A cam lever locks the clamp bar of a hand plane. If the cam rubbed directly on the blade assembly, every closing would drag the blade out of its setting. Put a thin part between them that stays with the bar.

Use the cutting edge as datum, measuring up the blade and above it. The bar's flat underside is 9 mm up, and a 3 mm drive pin at 74 mm is available for fixing. The bar is 20 mm wide at the cam. The cam is 6 mm wide, turns about a point at 108.5 mm, and presses down on a plate whose top is at 1.9 mm. Its flat covers about 107 to 111 mm, and it presses with 350 N. Open, the cam reaches down only to 6.2 mm, and the part must still press on it there, so that the lever stays open. The bar ends at 116 mm.

The part flexes at each closing, up to ten times a day, among dust and oil. 20,000 a year.

The cam may rub on this part as long as the part can't move along the blade. A leaf fixed to the bar does that: it gives freely up and down but is stiff lengthwise.

It is spring steel strip, 0.46 mm thick and 14 mm wide, pierced, bent and parted in a progressive die. It lies against the bar from 68 to about 82 mm, with a 3.3 mm hole for the drive pin. Then it slopes down to the plate and runs flat from about 103 to 112 mm, so the whole of the cam's flat lands on it. The last few millimetres turn up to 3 mm, so that the end can't dig into the plate.

This is the leaf's shape under the shut cam. Made to that shape, it would hang 3.8 mm below the open cam and leave the lever loose. The die therefore makes the first bend 10 degrees flatter, 9 instead of 19, and the program draws the leaf in this free shape. Under the cam's pivot its top is then 6.8 mm up, 0.6 mm higher than the open cam reaches down, so that the leaf springs up against the cam.

The bends have radii of 4 and 6 mm, at least eight times the thickness, because hard strip cracks in tight ones. A single pin holds the leaf, so it can twist slightly. Oil protects it.

CAD program (CadQuery, mm):

```python
"""Cap spring, in the free shape that the die gives it; the shut cam bends it down."""

import math

import cadquery as cq

BREAKER_T = 1.9
CAP_UNDER = 9
SPRING_T, SPRING_W = 0.46, 14
SPRING_PIN_X = 74
SPRING_HOLE = 3.3
SPRING_HIGH, SPRING_LOW = CAP_UNDER - SPRING_T / 2, BREAKER_T + SPRING_T / 2
SPRING_PATH = [(68, SPRING_HIGH), (83, SPRING_HIGH, 6), (102, SPRING_LOW, 6), (112.5, SPRING_LOW, 4), (116, 3)]  # under the shut cam
SPRING_FREE = 10  # degrees that the first bend is flatter when free, so that the leaf still presses on the open cam


def freed(corners, angle):
    """The corners, with those beyond the first bend swung up about it."""
    x0, z0 = corners[1][:2]
    c, s = math.cos(math.radians(angle)), math.sin(math.radians(angle))
    return corners[:2] + [
        (x0 + (x - x0) * c - (z - z0) * s, z0 + (x - x0) * s + (z - z0) * c, *r)
        for x, z, *r in corners[2:]
    ]


def path(corners, offset):
    """Points of the rounded path, shifted to its left: start, three per bend, end."""
    points = [cq.Vector(*c[:2]) for c in corners]
    along = [(b - a).normalized() for a, b in zip(points, points[1:])]
    left = [cq.Vector(-d.y, d.x) for d in along]
    shifted = [points[0] + left[0] * offset]
    for i in range(1, len(points) - 1):
        d0, d1, n0, n1 = along[i - 1], along[i], left[i - 1], left[i]
        radius = corners[i][2]
        setback = radius * math.tan(d0.getAngle(d1) / 2)
        turn = math.copysign(radius, d0.cross(d1).z)
        start, end = points[i] - d0 * setback, points[i] + d1 * setback
        centre = start + n0 * turn
        middle = centre + (n0 + n1).normalized() * (offset - turn)
        shifted += [start + n0 * offset, middle, end + n1 * offset]
    shifted.append(points[-1] + left[-1] * offset)
    return [(p.x, p.y) for p in shifted]


def draw(sketch, points):
    """Draw lines and bends from the first point to the last."""
    for i in range(1, len(points) - 1, 3):
        sketch = sketch.lineTo(*points[i]).threePointArc(points[i + 1], points[i + 2])
    return sketch.lineTo(*points[-1])


free_path = freed(SPRING_PATH, SPRING_FREE)
upper = path(free_path, SPRING_T / 2)
lower = path(free_path, -SPRING_T / 2)[::-1]

profile = draw(cq.Workplane("XZ").moveTo(*upper[0]), upper)
profile = draw(profile.lineTo(*lower[0]), lower).close()
spring = profile.extrude(SPRING_W / 2, both=True)

pin_hole = (
    cq.Workplane("XY", origin=(SPRING_PIN_X, 0, CAP_UNDER))
    .circle(SPRING_HOLE / 2)
    .extrude(-1)
)

result = spring.cut(pin_hole)
```
